Holds a lower rotor motor on a drone's arm, and a fixed spray stem through the motor's middle. Datum: rotor axis crossing arm axis; x outward, z toward the motor.

- Arm tube: 50 mm, ending at x = -50, with an 8 mm key hole at x = -118.
- A matching bracket, turned over about x, faces it across the tube.
- Motor: seats at z = 48; four M5 threads on a 72 mm circle, at 45 degrees to x; centring bore 36.98 mm, with a bearing from z = 54. A circlip sweeps 32.7 mm inside.
- Stem: 18 mm, 25 mm collar with a flat 10 mm from the axis toward +x, M18 x 1 nut at z = 34.
- Controllers: on flanks y = ±44, M3 at x = -158 and -66, z = 23. Their plugs reach in to y = ±31, between x = -90 and -75, up to z = 13.
- Shell: M4 at x = -22, y = ±47, z = 39.
- Phase leads pass 35 mm off the axis; controllers need air.
- Pod thrust: 480 N.
- 80,000 a year.

At 80,000 a year, a die casting in A380 can join saddle, lead channels and motor cup in one piece. Everything opens along z, with 1.5 degrees of draft on the main walls.

The saddle grips 116 mm of tube. With 480 N at the rotor axis, the tube's end presses on it with 480 x 166 / 116 = 690 N, little for four M5 bolts. Each half has two clearance and two tapped holes, placed so that a half turned over matches. The halves stop 1 mm apart, so the bolts squeeze the tube. A cast peg enters the key hole.

The cup has a 4 mm floor, a central boss and eight gussets. A raised ring, 36.9 mm outside at its foot and 34 inside at its rim, centres the motor and clears the circlip. The stem's hole is reamed to 18 mm, and a recess with a flat sets its direction.

Hollow channels beside the tube carry the leads, with slots for air. The motor's screw holes are cast; the others are drilled in a jig.

CAD program (CadQuery, mm):

```python
"""Stem bracket."""

from math import cos, radians, sin, tan
import cadquery as cq

BOTH = (1, -1)
PITCH = {3: 0.5, 4: 0.7, 5: 0.8, 6: 1, 8: 1.25, 10: 1, 18: 1}


def ring_of(radius, count, first=0):
    return [(radius * cos(a), radius * sin(a)) for a in (radians(first + 360 * k / count) for k in range(count))]


TUBE_D = 50
CUP_D, CUP_TOP, CUP_FLOOR, BRACKET_SLIT, BRACKET_END = 100, 48, 44, 0.5, -166
CHANNEL_IN, CHANNEL_OUT, CHANNEL_TOP, BRACKET_DRAFT = 27, 44, 30, 1.5
CLAMP_BOLTS, PEG_X = [(-138, 35.5), (-100, -35.5)], -118
SHELL_SCREW = (-22, 39)
SHELL_SEAT = 47
ESC_X = -112
ESC_SCREWS = [(-46, 23), (46, 23)]
BEARING_D = 37
BEARING_Z = (54, 93)
BASE_BORE = 34
MOTOR_BOLTS, PHASE_PORT = ring_of(36, 4, 45), (-35, 0)
STEM_D = 18
STEM_BOSS = 34
STEM_SEAT = 46
STEM_COLLAR = (25, 3)
STEM_FLAT = 10


def placed(solid, spots):
    """Copies of a solid, moved to each spot (x, y)."""
    return cq.Workplane(obj=cq.Compound.makeCompound([solid.moved(cq.Location((x, y, 0))) for x, y in spots]))


def pad(x0, x1, y0, y1, start, stop, taper=0, radius=0, at=((0, 0),)):
    """An oblong extruded from start to stop, narrowing by its draft as it goes."""
    oblong = cq.Sketch().rect(x1 - x0, y1 - y0)
    if radius:
        oblong = oblong.vertices().fillet(radius)
    solid = (
        cq.Workplane("XY", origin=((x0 + x1) / 2, (y0 + y1) / 2, start))
        .placeSketch(oblong)
        .extrude(stop - start, taper=taper)
        .val()
    )
    return placed(solid, at)


def pegs(d, start, stop, spots=((0, 0),), taper=0):
    """Round bosses, or cored holes, of diameter d at their start."""
    height = abs(stop - start)
    end = d / 2 - height * tan(radians(taper))
    solid = cq.Solid.makeCone(d / 2, end, height, cq.Vector(0, 0, start), cq.Vector(0, 0, (stop - start) / height))
    return placed(solid, spots)


def turned(*profile):
    """A profile (radius, z) revolved about z."""
    return cq.Workplane("XZ").polyline(profile).close().revolve(360, (0, 0), (0, 1))


def drill(body, holes):
    """Drilled, reamed and tapped holes. A blind one ends in the drill's point, three pitches under its thread."""
    for at, along, d, depth, kind, blind in holes:
        r = d / 2
        profile = [(0, 0), (r, 0), (r, depth), (0, depth + 0.6 * r * blind)]
        if blind and kind == "tap":
            core, floor = r - PITCH[d] / 2, depth + 3 * PITCH[d]
            profile[3:] = [(core, depth), (core, floor), (0, floor + 0.6 * core)]
        place = cq.Location(cq.Plane(origin=at, xDir=(1, 0, 0), normal=along))
        body = body.cut(cq.Workplane(obj=turned(*profile).val().moved(place)))
    return body


def bracket_holes(stem=False):
    """Each hole as (at, along, d, depth, kind, blind)."""
    holes = [((x, y, CHANNEL_TOP), (0, 0, -1), 5.5, CHANNEL_TOP, "drill", False) for x, y in CLAMP_BOLTS]
    holes += [((x, -y, BRACKET_SLIT), (0, 0, 1), 5, 13, "tap", True) for x, y in CLAMP_BOLTS]
    holes += [((ESC_X + x, side * CHANNEL_OUT, z), (0, -side, 0), 3, 9, "tap", True) for x, z in ESC_SCREWS for side in BOTH]
    holes += [((SHELL_SCREW[0], side * SHELL_SEAT, SHELL_SCREW[1]), (0, -side, 0), 4, 11, "tap", False) for side in BOTH]
    return holes + [((0, 0, CUP_TOP), (0, 0, -1), STEM_D, CUP_TOP - STEM_BOSS, "ream", False)] * stem


def bracket_casting():
    """Half of the clamp on the tube: a saddle between two vented channels, and a cup that carries one motor."""
    lane = (CHANNEL_IN + CHANNEL_OUT) / 2
    lanes = [(0, side * lane) for side in BOTH]
    half = (CHANNEL_OUT - CHANNEL_IN) / 2
    bosses = [(x, side * y) for x, y in CLAMP_BOLTS for side in BOTH]

    room = (
        pad(BRACKET_END + 2.5, -26, 2.2 - half, half - 2.2, 0, CHANNEL_TOP - 2.2, BRACKET_DRAFT, 2, lanes)
        .cut(pad(-4, 4, -50, 50, CHANNEL_TOP, 19, 3, at=[(ESC_X + 46, 0)]))
        .cut(pad(-12, 4, -50, 50, CHANNEL_TOP, 19, 3, at=[(ESC_X - 46, 0)]))
        .cut(pad(-4.8, 4.8, -9, 9, CHANNEL_TOP, -1, 1, at=bosses))
    )

    saddle = (
        cq.Workplane("XY")
        .polyline([(BRACKET_END + 1, 0), (BRACKET_END + 2, TUBE_D / 2 + 2.5), (-36, TUBE_D / 2 + 2.5), (-36, 0)])
        .close()
        .revolve(360, (0, 0), (1, 0))
    )
    tube = cq.Workplane("YZ", origin=(BRACKET_END - 1, 0, 0)).circle(TUBE_D / 2).extrude(-30 - (BRACKET_END - 1))

    bracket = (
        pegs(CUP_D, 0, CUP_TOP, taper=BRACKET_DRAFT)
        .union(pad(BRACKET_END, -20, -half, half, 0, CHANNEL_TOP, BRACKET_DRAFT, 2, lanes))
        .union(pad(BRACKET_END + 0.5, -40, -30, 30, 0, 16, BRACKET_DRAFT))
        .union(pad(BRACKET_END - 0.5, BRACKET_END + 2, -8, 8, 0, 5, 0.55, at=lanes))  # the gate's land
        .union(saddle)
        .union(pad(SHELL_SCREW[0] - 6, SHELL_SCREW[0] + 6, -SHELL_SEAT - 0.6, SHELL_SEAT + 0.6, 0, 45, 0.9, 2))
        .cut(room)
        .cut(pegs(CUP_D - 5, 0, CUP_FLOOR, taper=BRACKET_DRAFT))
        .cut(tube)
        .union(pegs(7.8, TUBE_D / 2 + 1, TUBE_D / 2 - 3, [(PEG_X, 0)], 3))  # keys the tube
        .union(pegs(29, CUP_FLOOR, STEM_BOSS, taper=3))
    )

    slope = (
        cq.Workplane("XZ")
        .polyline([(13, 35), (28, 35 + 0.62 * 15), (13, 35 + 0.62 * 15)])
        .close()
        .extrude(5, both=True)
    )
    gusset = pad(13, 28, -1.6, 1.6, CUP_FLOOR, 35, 2).intersect(slope)
    for k in range(8):
        bracket = bracket.union(gusset.rotate((0, 0, 0), (0, 0, 1), 22.5 + 45 * k))

    pilot = BEARING_Z[0] - 0.1  # centres the motor, and shuts its fixed bearing in; the circlip's lugs turn inside it
    bracket = bracket.union(
        turned((BASE_BORE / 2 - 0.4, CUP_TOP), (BEARING_D / 2 - 0.05, CUP_TOP), (BEARING_D / 2 - 0.3, pilot), (BASE_BORE / 2, pilot))
    )

    # the seat of the stem's collar, round with one flat
    flat = STEM_FLAT + 0.1
    flat_side = (
        cq.Workplane("XZ")
        .polyline([(-20, STEM_SEAT), (flat, STEM_SEAT), (flat + (CUP_TOP - STEM_SEAT) * tan(radians(3)), CUP_TOP), (-20, CUP_TOP)])
        .close()
        .extrude(20, both=True)
    )
    collar = pegs(STEM_COLLAR[0] + 0.4, STEM_SEAT, CUP_TOP, taper=-3).intersect(flat_side)

    vents = [(x, y) for _, y in lanes for x in (-91, -82, -73)]
    return (
        bracket.cut(pegs(STEM_D - 0.8, CUP_TOP, 30, taper=2))
        .cut(collar)
        .cut(pegs(5.8, CUP_TOP, 40, MOTOR_BOLTS, 2))
        .cut(pegs(16, CUP_TOP, CUP_FLOOR - 0.5, ring_of(-PHASE_PORT[0], 4), 3))
        .cut(pad(-91, -69, 1, 12, 0, 15, 3, at=[(0, lane), (0, -lane - 13)]))
        .cut(pad(-2.6, 2.6, -5, 5, CHANNEL_TOP, CHANNEL_TOP - 3, 3, 2.4, vents))
        .cut(pad(-5, 5, -5, 5, CHANNEL_TOP, CHANNEL_TOP - 4, 4, 2, [(ESC_X - 45.5, y) for _, y in lanes]))
        .cut(cq.Workplane("XY", origin=(0, 0, BRACKET_SLIT)).rect(400, 400).extrude(-TUBE_D))
    )


stem = True

result = drill(bracket_casting(), bracket_holes(stem))
```
